Design the printed face of a control panel for a laboratory instrument. Users press it with gloved fingers and wipe it with alcohol and disinfectant.

It is stuck to a 0.5 mm clear film on a flat steel panel. Datum: panel centre line, and distance down the slope from the panel's upper crease. The flat area is 366 mm wide and runs from 3.6 to 100.8 mm; its lower corners are rounded at about 22 mm.

Under it lie 28 push switches and 39 lamps, placed as on the switch board's drawing. Switch tips stand 1.05 mm above the steel, so 0.55 mm above the film. They must not be pressed at rest. The film is cut away in a 15 mm circle round each switch. Lamps need a clear view of 2.5 mm through the face; the film below seals them.

The user must feel where a key is. Yearly need: 300 faces.

A flat sheet would rest on the switch tips, which stand 0.55 mm above the film. Each key is therefore raised as a shallow cone, 13 mm across at its foot and 11 mm at its top. Its underside lies 0.67 mm above the film, which leaves 0.12 mm over the switch. The step also shows a gloved finger where the key is.

I use 0.28 mm polyester: it flexes in the film's 15 mm free circle and bears alcohol. The keys are embossed over a warm tool, simple enough for this quantity. Lamp windows and outline are routed afterwards, so they lie true to the finished keys.

The face is 364 × 93 mm, from 6.5 to 99.5 mm down the slope. It stays on flat metal all round, since an edge on a bend would lift. The lower corners have a 20 mm radius to follow the panel. Lamp windows are plain 2.5 mm holes.

CAD program (FreeCAD, mm):

```python
"""Keypad. The green polyester overlay, with embossed keys and a window for each lamp."""

import FreeCAD as App
import Part
from FreeCAD import Vector

FILM, OVERLAY, FILM_HALF, FILM_TOP, FILM_END, FILM_R = 0.5, 0.28, 182, 6.5, 99.5, 20
KEY_D = 13
KEY_TOP_D = 11
LAMP_D = 2.5
COLUMNS = [7.5 - 27.5 * k for k in range(6)]  # x of the six key columns
STOP_KEY = (COLUMNS[0], 81.5)
KEYS = [(-166, 24), *[(x, 33) for x in COLUMNS[:5]], *[(x, 56) for x in COLUMNS], (-11, 81.5), (50, 33), (33.5, 47), (50, 47), (50, 67), (33.5, 81.5), (50, 81.5),
        (107, 33), (107, 48.5), (107, 64), (107, 81.5), (164, 33), (164, 48.5), (152, 66), (152, 81.5), STOP_KEY]
LAMPS = [(-156, 22), (-156, 66.5), (-144, 66.5), *[(x, 44) for x in COLUMNS[:5]], *[(x, 66.5) for x in COLUMNS], (-54, 79.5), (-54, 84), (33.5, 33), (34, 67), (40, 67),
         *[(x, 34) for x in (68.5, 82, 96)], *[(x, 49) for x in (68.5, 81, 90, 96)], *[(x, 65) for x in (68.5, 75.5, 82.5, 91)], (68.5, 81.5),
         *[(125.5 + 7 * k, 34) for k in range(5)], (125.5, 49), (137.5, 66), (137.5, 81.5)]
KEY_BOARD_GAP = 4
SWITCH_H = 5.05
KEY_PLAY = 0.12
KEY_RISE = SWITCH_H + KEY_PLAY - KEY_BOARD_GAP - FILM


def corner_edges(shape, y):
    """The two upright edges at the ends of the film's side at y."""
    return [e for e in shape.Edges
            if abs(abs(e.CenterOfMass.x) - FILM_HALF) < 1e-4 and abs(e.CenterOfMass.y - y) < 1e-4]


def holes(depth, diameter, places):
    """Drills for round holes, from z = 0 up to depth."""
    return [Part.makeCylinder(diameter / 2, depth, Vector(x, y, 0)) for x, y in places]


def on_slope(places):
    return [(x, -down) for x, down in places]


def film_blank():
    film = Part.makeBox(2 * FILM_HALF, FILM_END - FILM_TOP, OVERLAY, Vector(-FILM_HALF, -FILM_END, 0))
    film = film.makeFillet(1, corner_edges(film, -FILM_TOP))
    return film.makeFillet(FILM_R, corner_edges(film, -FILM_END))


def key_hollows():
    return [Part.makeCone(KEY_D / 2 - OVERLAY / 2, KEY_TOP_D / 2 - OVERLAY / 2, KEY_RISE, Vector(x, y, 0))
            for x, y in on_slope(KEYS)]


keys = [Part.makeCone(KEY_D / 2, KEY_TOP_D / 2, KEY_RISE, Vector(x, y, OVERLAY)) for x, y in on_slope(KEYS)]
keypad = film_blank().fuse(keys).removeSplitter()
keypad = keypad.cut(key_hollows())
keypad = keypad.cut(holes(OVERLAY, LAMP_D, on_slope(LAMPS)))

result = keypad.removeSplitter()
Part.show(result)
```
